We need a removable cover for the flooded bay under each side of an underwater vehicle's wing; that makes four a year. Measure x aft from the nose and y out from the centreline.

The cover lies in a rebate 3 mm deep. Its edges are at x 1355.7 and 1675, y 148.7 and 353. The area aft of x 1611 and inboard of y 248 is cut away for a moving flap. The corners at (1355.7, 353) and (1611, 148.7) are square; the others have a radius of 10 mm.

M4 inserts wait at (1380, 157), (1590, 157), (1380, 346), (1490, 346) and (1655, 346). On the port side the cover also carries two 0.26 kg weights on M5 bolts at (1420, 305) and (1456, 305).

The bay, x 1359 to 1606 and y 165 to 340, must fill and drain through the cover. Between y 253 and 340 it runs on aft to x 1670. It has its own air vent at the top. On the starboard side it holds the flap's drive, with its housing inboard of y 249, and a foam block at x 1359 to 1500 and y 262 to 340; both end 1 mm above the cover. Aft of x 1500 the drive's lever and link reach out to y 270. Sea water and sun; no pressure difference.

With pressure equal on both sides, the cover carries only its weights and some splash, so plain sheet will do. I take 3 mm ABS, which fills the rebate flush, cut on a router and painted. A laser would melt the edges, and the fumes of ABS contain hydrogen cyanide. ABS does not corrode and needs no tool for four pieces a year.

The outline follows the rebate with about 0.3 mm of play, including the step round the flap. Five 4.5 mm holes take the M4 screws.

Two 8 mm holes at (1400, 256) and (1480, 256) let water in and out along the middle of the bay.

Port and starboard covers are mirror images, but a flat sheet without countersinks can simply be turned over. So I cut one pattern and put the two 5.5 mm weight holes in every piece. On the starboard side they stay open, but the foam block lies only 1 mm above them, so I count on the two 8 mm holes alone to drain the bay.

CAD program (FreeCAD, mm):

```python
"""Hatch."""

import FreeCAD as App
import Part
from FreeCAD import Vector

WING_HALF = 358
WING_BACK = 1616
BOOM_IN = 240
SKIN_T, SKIN_PLAY, LEDGE = 3, 0.3, 5
WING_WALL, BAY_R = 10, 10
BOOM_BAY = (1580, 1670, 253, 340)
HATCH_FLOODS = [(1400, 256), (1480, 256)]  # under the flooded bays
HATCH_X, HATCH_Y = 1356, 149
HATCH_SCREWS = [(1380, 157), (1590, 157), (1380, 346), (1490, 346), (1655, 346)]
FLOOD_D = 8
HATCH_WEIGHTS = [(1420, 305), (1456, 305)]  # on the port hatch, they balance the flap drive
CLEAR = {3: 3.4, 4: 4.5, 5: 5.5, 6: 6.6, 8: 9, 16: 16.5, 25: 25.5}


def panel(corners):
    """A face with square corners (x, y, r), each rounded by its r."""
    points = [Vector(x, y, 0) for x, y, r in corners]
    bends = []
    for i, (x, y, r) in enumerate(corners):
        p = points[i]
        to_last = (points[i - 1] - p).normalize()
        to_next = (points[(i + 1) % len(points)] - p).normalize()
        centre = p + (to_last + to_next) * r
        middle = centre + (p - centre).normalize() * r if r else p
        bends.append((p + to_last * r, middle, p + to_next * r))
    edges = []
    for i, (start, middle, end) in enumerate(bends):
        edges.append(Part.LineSegment(bends[i - 1][2], start).toShape())
        if corners[i][2]:
            edges.append(Part.Arc(start, middle, end).toShape())
    return Part.Face(Part.Wire(edges))


# The rebate that skin and hatches lie in.
inset = WING_WALL - LEDGE + SKIN_PLAY
back = BOOM_BAY[1] + LEDGE - SKIN_PLAY
side = WING_HALF - inset
flap_x = WING_BACK - inset
flap_y = BOOM_IN + 8 + SKIN_PLAY

hatch = panel([
    (HATCH_X, HATCH_Y, BAY_R),
    (flap_x, HATCH_Y, 0),
    (flap_x, flap_y, BAY_R + SKIN_PLAY),
    (back, flap_y, BAY_R - SKIN_PLAY),
    (back, side, BAY_R - SKIN_PLAY),
    (HATCH_X, side, 0),
]).extrude(Vector(0, 0, SKIN_T))

holes = []
for points, d in ((HATCH_SCREWS, CLEAR[4]), (HATCH_FLOODS, FLOOD_D), (HATCH_WEIGHTS, CLEAR[5])):
    for x, y in points:
        holes.append(Part.makeCylinder(d / 2, SKIN_T + 2, Vector(x, y, -1)))
hatch = hatch.cut(Part.makeCompound(holes))

result = hatch
Part.show(result)
```
